The left wall of a benchtop robot's base carries a bridge column. Datum: x outward from the inner face, y rearward from the deck's front edge, z from the bench.

- Inside: two 30 x 30 cross members at y 75 and 570, z 43, with M6 threads 9 either side.
- Outside: the column's M8 screws at y 505 and 595, z 42 and 114, 9 deep; 6 mm dowels at (525, 42) and (575, 114); cable opening y 528-572, z 68-102. It brings 150 N down and 265 N sideways at z 414.
- Cover, flat outside: M3 at y 77, 201, 325, 449, z 112. Front panel: M3 at y -15, z 42 and 50.
- Top, x 4.5, z 128: M3 y -9, 15, 548, 572. Underside, x 5, z 28: M4 y 20, 221, 353, 488, 622. Rear, x 5, y 638: M3 z 45, 110.

200 a year.

Everything here bolts to one flat wall, so a plate does it: 6061, 10 mm thick, 658 x 100 mm. It is laser cut, then drilled, reamed and tapped in a jig, because the dowels set where the column stands.

The thickness comes from the threads. The column's screws reach 9 mm in, and tray, deck bars and rear panel screw into the plate's edges. The sideways load gives 265 x (414 - 78) = 89 N m at the column's foot. Over bolt rows 72 mm apart that is about 1,240 N, shared by two M8 screws.

The cover lies flat on the outside, so the M6 holes for the cross members are countersunk. Three windows between the cross members take out about 0.67 kg of 1.78 kg, and leave a closed rim for the edge threads. The cable opening has 8 mm corners.

The part in CadQuery (millimetres):

```python
"""Left side plate. Carries the column and both cross members; x = 0 is its inner face, and outward is -x here, where side is -1; side is 1 on the right."""

from itertools import product as combinations
import cadquery as cq

SKIN = 1                                # brushed stainless covers
PITCH = {2.5: 0.45, 3: 0.5, 4: 0.7, 5: 0.8, 6: 1, 8: 1.25}
TAP_DRILL = {2.5: 2.05, 3: 2.5, 4: 3.3, 5: 4.2, 6: 5, 8: 6.8}
CLEARANCE = {2.5: 2.9, 3: 3.4, 4: 4.5, 5: 5.5, 6: 6.6, 8: 9}
LEAD_IN = 0.5
BASE_HALF = 300
FRAME_HALF, SIDE_T = BASE_HALF - SKIN, 10
INNER_HALF = FRAME_HALF - SIDE_T
FRAME_Y, FRAME_Z = (-20, 638), (28, 128)
SIDE_WINDOWS = ((95, 215), (225, 348), (358, 492))
CROSS_Y = (75, 570)
CROSS_H = 30
CROSS_BOLT = 9
CROSS_TOP = FRAME_Z[0] + CROSS_H
BAR_Y = (3, 560)
BAR_SCREW = (293.5, 12)
SIDE_SCREW_Y, SIDE_SCREW_Z = (77, 201, 325, 449), 112
CHEEK_SCREW_Y, CHEEK_SCREW_Z = -15, (42, 50)
TRAY_SCREW_Y = (20, 221, 353, 488, 622)
REAR_SCREW_Z = (45, 110)
COLUMN_Y = 550
COLUMN_BOLTS, COLUMN_DOWELS = ((-45, 45), (42, 114)), ((-25, 42), (25, 114))
COLUMN_WINDOW = ((-22, 22), (68, 102))


def pm(half, middle=0):
    return (middle - half, middle + half)


def grid(*values):
    """Every combination of the coordinates; each is a number or several."""
    return list(combinations(*[v if isinstance(v, (tuple, list)) else (v,) for v in values]))


side = -1
outer = side * SIDE_T


def rounded(ys, zs, radius):
    """A block as thick as the plate, with rounded corners."""
    return (
        cq.Workplane("XY")
        .box(SIDE_T, ys[1] - ys[0], zs[1] - zs[0])
        .edges("|X").fillet(radius)
        .translate((outer / 2, sum(ys) / 2, sum(zs) / 2))
    )


def tap(body, face, points, size, depth):
    """A blind thread, and the tap drill's run-out under it."""
    return (
        body.copyWorkplane(face)
        .pushPoints(points)
        .cboreHole(TAP_DRILL[size], size, depth, depth + 2 * PITCH[size])
    )


plate = rounded(FRAME_Y, FRAME_Z, 1)
for span in SIDE_WINDOWS:
    plate = plate.cut(rounded(span, (39, 106), 10))
plate = plate.cut(rounded(pm(COLUMN_WINDOW[0][1], COLUMN_Y), COLUMN_WINDOW[1], 8))

# Holes from the outer face; points are (z, y)
plate = (
    plate.copyWorkplane(cq.Workplane("ZY", origin=(outer, 0, 0)))
    .pushPoints([(CROSS_TOP - CROSS_H / 2, y + dy) for y, dy in grid(CROSS_Y, pm(CROSS_BOLT))])
    .cskHole(CLEARANCE[6], 2.24 * 6, 90)
    .pushPoints([(z, COLUMN_Y + y) for y, z in grid(*COLUMN_BOLTS)])
    .hole(8)
    # reamed H7 seats with their lead-in
    .pushPoints([(z, COLUMN_Y + y) for y, z in COLUMN_DOWELS])
    .cskHole(6, 6 + 2 * LEAD_IN, 90)
    .pushPoints(grid(SIDE_SCREW_Z, SIDE_SCREW_Y) + grid(CHEEK_SCREW_Z, CHEEK_SCREW_Y))
    .hole(3)
)

# Threads in the top, bottom and rear edges
top = cq.Workplane("XY", origin=(side * (BAR_SCREW[0] - INNER_HALF), 0, FRAME_Z[1]))
bottom = cq.Workplane("YX", origin=(outer / 2, 0, FRAME_Z[0]))
rear = cq.Workplane("ZX", origin=(outer / 2, FRAME_Y[1], 0))
plate = tap(plate, top, [(0, y + dy) for y, dy in grid(BAR_Y, pm(BAR_SCREW[1]))], 3, 7)
plate = tap(plate, bottom, grid(TRAY_SCREW_Y, 0), 4, 8)
plate = tap(plate, rear, grid(REAR_SCREW_Z, 0), 3, 7)

result = plate
```
